- The job: close the underside of a mini servo, support its circuit board and keep its motor in.
- Datum: the seam with the case above, 23 x 12.2 mm, and its middle. Depths run down from the seam.
- Four tongues of the case, 1 mm wide, at x = -7 and 1.65, reach 0.5 deep; their outer faces lie at y ±5.05.
- Board: 12.4 x 9.8 x 0.8 mm, x from -10.25 to 2.15, its two corners at the -x end cut off by 2.7 mm, underside 1.5 deep.
- Motor: axis x = 6.3, 8 mm across flats and 10 mm round. Its can ends 2.4 deep, a 4 mm rear boss 3.2 deep, and two solder tags (y ±3.3) 3.9 deep.
- Four 1 mm screws at x ±10.1, y ±4.7 come from below; their heads, 1.9 x 0.65 mm, may not stand out.
- Three 1.1 mm wires, side by side, leave through the seam at the -x end and get tugged.
- Used indoors. Kits take 5,000 a year, bare servos 100,000.

Everything here rises from one floor, so a simple two-part mould in ABS makes it, 5.2 mm deep with a 1 mm floor and walls.

- Four ledges end 1.5 mm below the seam and carry 0.4 mm of the board's long edges. The tongues come down over them and locate the cover against its side walls.
- A hollow post, 0.9 mm high, ends 0.1 mm under the motor's rear boss. The motor cannot drop, and the post does not load its bearing.
- Each corner is open 0.7 mm deep for a 0.65 mm screw head. The floor there is thickened to 1.7 mm, which leaves 1 mm under the head.
- The wires pass a slot 3.6 mm wide, half in each case part. It is 0.9 mm high against 1.1 mm wires, so closing the seam grips them and a tug does not reach the solder.

CAD program (build123d, mm):

```python
"""Bottom cover. The outer face is z = 0."""

from build123d import *

CASE_L, CASE_W, CASE_R, EDGE_R = 23, 12.2, 0.6, 0.3
WALL = 1
DRAFT = 0.6
SEAM_Z = 5.2
DECK_Z = 16
LEAD_IN, ROOT_R = 0.3, 0.3  # what the slot is wider than the three wires, radius of moulded inside corners
DECK_T = 1.2
UNDER_Z = DECK_Z - DECK_T
TIE_SPACING = (20.2, 9.4)
TIE_CLEAR = 1.1
TIE_BOSS_D, TIE_PAD_D, TIE_PAD_H = 3, 4.2, 1.7
TIE_NOTCH_R, TIE_NOTCH_H = 1.1, 0.7
MESHES = ((9, 47, 0.2), (9, 39, 0.25), (9, 31, 0.3), (7, 23, 0.4))
CENTRES = [module * (pinion + wheel) / 2 for pinion, wheel, module in MESHES]
OUTPUT_X = -5.3
GEAR_PIN_X = OUTPUT_X + CENTRES[3]
MOTOR_X = GEAR_PIN_X + CENTRES[0]
END_PLAY = 0.1
SNUG = 0.05
MOTOR_D = 10
MOTOR_FLATS = 8
MOTOR_L = 12
MOTOR_BOSS_D = 4
MOTOR_TAIL = 0.8
MOTOR_RIB_X = MOTOR_X - MOTOR_FLATS / 2 - SNUG - DECK_T / 2
BOARD_T = 0.8
BOARD_TOP = 4.5
LEDGE_XS, LEDGE_L, LEDGE_Y = (-7, MOTOR_RIB_X), 1, 4.5  # the ribs that hold the board, and their inner faces
LEAD_D = 1.1
LEAD_GRIP = 0.2  # the seam squeezes the lead by this much, which relieves its solder joints


def room_outline(less=0.0):
    """The inside of the case at a seam, round the four corner bosses."""
    with BuildSketch(mode=Mode.PRIVATE) as inside:
        Rectangle(CASE_L - 2 * (WALL + less), CASE_W - 2 * (WALL + less))
        with GridLocations(*TIE_SPACING, 2, 2):
            Circle(TIE_BOSS_D / 2 + less, mode=Mode.SUBTRACT)
    return inside.sketch


def room(depth, less=0.0):
    """The hollow of a case part, from its seam at z = 0 upward."""
    with BuildPart(mode=Mode.PRIVATE) as hollow:
        extrude(room_outline(less), depth, taper=DRAFT)
        fillet(hollow.edges().filter_by(lambda edge: edge.center().Z > depth / 4), ROOT_R)
    return hollow.part


def motor_outline(more=0.0):
    with BuildSketch(mode=Mode.PRIVATE) as can:
        Circle(MOTOR_D / 2 + more)
        Rectangle(MOTOR_FLATS + 2 * more, 2 * MOTOR_D, mode=Mode.INTERSECT)
    return can.sketch


def ledge_outline(outer):
    """The four ribs that hold the board, out to y = outer."""
    with BuildSketch(mode=Mode.PRIVATE) as ledges:
        with Locations([(x, side * (LEDGE_Y + outer) / 2) for x in LEDGE_XS for side in (-1, 1)]):
            Rectangle(LEDGE_L, outer - LEDGE_Y)
    return ledges.sketch


def lead_notch_outline():
    """Across the case: the gap in the lower seam that grips the lead."""
    with BuildSketch(mode=Mode.PRIVATE) as notch:
        RectangleRounded(3 * LEAD_D + LEAD_IN, LEAD_D - LEAD_GRIP, EDGE_R)
    return notch.sketch


with BuildPart() as cover:
    with BuildSketch(Plane.XY.offset(SEAM_Z)):
        RectangleRounded(CASE_L, CASE_W, CASE_R)
    extrude(amount=-SEAM_Z, taper=DRAFT)
    fillet(cover.edges().group_by(Axis.Z)[0], EDGE_R)
    with Locations(Location((0, 0, SEAM_Z), (180, 0, 0))):
        add(room(SEAM_Z - WALL), mode=Mode.SUBTRACT)
    with BuildSketch(Plane.XY.offset(SEAM_Z)):
        with Locations((MOTOR_X, 0)):
            add(motor_outline(END_PLAY))
    extrude(amount=WALL - SEAM_Z, taper=DRAFT, mode=Mode.SUBTRACT)
    # Pads over the screw heads, ledges for the board, post under the motor
    with BuildSketch(Plane.XY.offset(WALL)):
        with GridLocations(*TIE_SPACING, 2, 2):
            Circle(TIE_PAD_D / 2)
        Rectangle(CASE_L - WALL, CASE_W - WALL, mode=Mode.INTERSECT)
    extrude(amount=TIE_PAD_H - WALL)
    with BuildSketch(Plane.XY.offset(WALL)):
        add(ledge_outline((CASE_W - WALL) / 2))
    extrude(amount=BOARD_TOP - BOARD_T - WALL, taper=DRAFT)
    with BuildSketch(Plane.XY.offset(WALL)):
        with Locations((MOTOR_X, 0)):
            Circle(MOTOR_BOSS_D / 2)
            Circle(MOTOR_BOSS_D / 2 - DECK_T, mode=Mode.SUBTRACT)
    extrude(amount=UNDER_Z - MOTOR_L - MOTOR_TAIL - END_PLAY - WALL)
    # The screw heads lie in open corners
    with BuildSketch():
        for x, y in ((-1, -1), (-1, 1), (1, -1), (1, 1)):
            with Locations((x * (TIE_SPACING[0] / 2 + TIE_NOTCH_R), y * (TIE_SPACING[1] / 2 + TIE_NOTCH_R))):
                RectangleRounded(4 * TIE_NOTCH_R, 4 * TIE_NOTCH_R, TIE_NOTCH_R)
    extrude(amount=TIE_NOTCH_H, mode=Mode.SUBTRACT)
    with GridLocations(*TIE_SPACING, 2, 2):
        Hole(TIE_CLEAR / 2)
    with BuildSketch(Plane.YZ.offset(-CASE_L / 2)):
        with Locations((0, SEAM_Z)):
            add(lead_notch_outline())
    extrude(amount=2 * WALL, mode=Mode.SUBTRACT)

result = cover.part
```
